A sheet housing covers the motor at the root of the cutter's arm. Its roof, outer end and part of its floor are one folded wrap of 2 mm steel, 308 mm wide. You design the piece that closes each long side, front and rear alike.

From the saddle's middle and the arm's underside, the wrap's outer faces run through x = −500, z = 0; x = −500, z = 217; x = −462, z = 255; and x = 335, z = 255 mm. Its bends have a 4 mm outside radius. The housing is open at x = 335, where the bellows come out.

The pedestal below has M5 threads at x = ±215, z = 10 mm, and its walls are flush with the wrap's edges. These screws hold the whole housing. It comes off for motor service. Spray and hands reach it. 120 a year.

The side has to close the wrap and carry its weight to the screws, so I use the same 2 mm DC01. It is laser-cut flat, welded on and painted with the rest.

It lies over the wrap's edge, and its outline follows the wrap's outer faces: 835 mm long and 255 mm high, with the sloping corner. The three corners at the bends have the same 4 mm radius, so the seam runs round without a step.

Two 5.5 mm holes at x = ±215, 10 mm above the lower edge, meet the pedestal's threads. The 0.5 mm of play takes up some weld distortion, but only along the wall. Across it the play has to come from the wrap: at 308 mm, the sides would stand 308 mm apart over a pedestal 308 mm wide, and paint of about 0.08 mm on each of the four faces would already make that 0.3 mm too tight. So I ask the wrap's designer for a width of 310 mm, which this piece suits as it is. That leaves 1.7 mm after paint to slip the housing on, and the screws then draw each side in by about 0.8 mm. The piece stays flat, with no flange, since the wrap stiffens its edge. The outline is broken by 0.3 mm on both sides for the fitter's hands.

The model, in build123d:

```python
"""Housing side."""

import itertools
import math
from build123d import *

FRONT = (0, -1, 0)
HIGH = (Align.CENTER, Align.CENTER, Align.MAX)
CLEAR = {3: 3.4, 4: 4.5, 5: 5.5, 6: 6.6, 8: 9, 10: 11, 12: 13.5, 16: 17.5}
EDGE_BREAK, HAND_GIRTH = 0.3, 300  # the chamfer on cut edges that a hand meets, and the way round an opening that it reaches into
SHEET, BEND_R = 2, 2  # covers and console
SADDLE_W = 660
BEAM_Z = 1155
HOUSING_XS, HOUSING_TOP, HOUSING_CHAMFER, HOUSING_SCREW_X, HOUSING_SCREW_Z = (-500, 335), 1410, 38, 215, 1165


def both(value):
    return (-value, value)


def grid(xs, ys, zs):
    """Points at every combination; a single number stands for itself."""
    return list(itertools.product(*[v if isinstance(v, (list, tuple)) else [v] for v in (xs, ys, zs)]))


def facing(way, points):
    """Places at the points whose z axis looks that way: holes go in against it, screw heads lie along it."""
    return [Plane(origin=p, z_dir=way).location for p in points]


def drill(places, d, depth):
    with Locations(*places):
        Cylinder(d / 2, depth, align=HIGH, mode=Mode.SUBTRACT)


HOUSING_LINE = [(-SADDLE_W / 2 - 1, 0), (HOUSING_XS[0], 0), (HOUSING_XS[0], HOUSING_TOP - HOUSING_CHAMFER - BEAM_Z),
                (HOUSING_XS[0] + HOUSING_CHAMFER, HOUSING_TOP - BEAM_Z), (HOUSING_XS[1], HOUSING_TOP - BEAM_Z)]


def housing_side_blank():
    with BuildPart() as side:
        with BuildSketch(Plane.XZ) as outline:
            Polygon((HOUSING_XS[1], 0), *HOUSING_LINE[1:], align=None)
            fillet([v for v in outline.vertices() if v.X < 0], BEND_R + SHEET)
        extrude(amount=SHEET / 2, both=True)
        drill(facing(FRONT, grid(both(HOUSING_SCREW_X), -SHEET / 2, HOUSING_SCREW_Z - BEAM_Z)), CLEAR[5], SHEET)
    return side.part


blank = housing_side_blank()
t = SHEET

with BuildPart() as piece:
    add(blank)
    skins = [face for face in piece.faces() if not any(math.isclose(edge.length, t, abs_tol=0.001) for edge in face.edges())]
    loops = [face.outer_wire() for face in skins] + [loop for face in skins for loop in face.inner_wires() if loop.length > HAND_GIRTH]
    rims = [edge for loop in loops for edge in loop.edges()]
    chamfer([edge for edge in rims if rims.count(edge) == 1], EDGE_BREAK)

result = piece.part
```
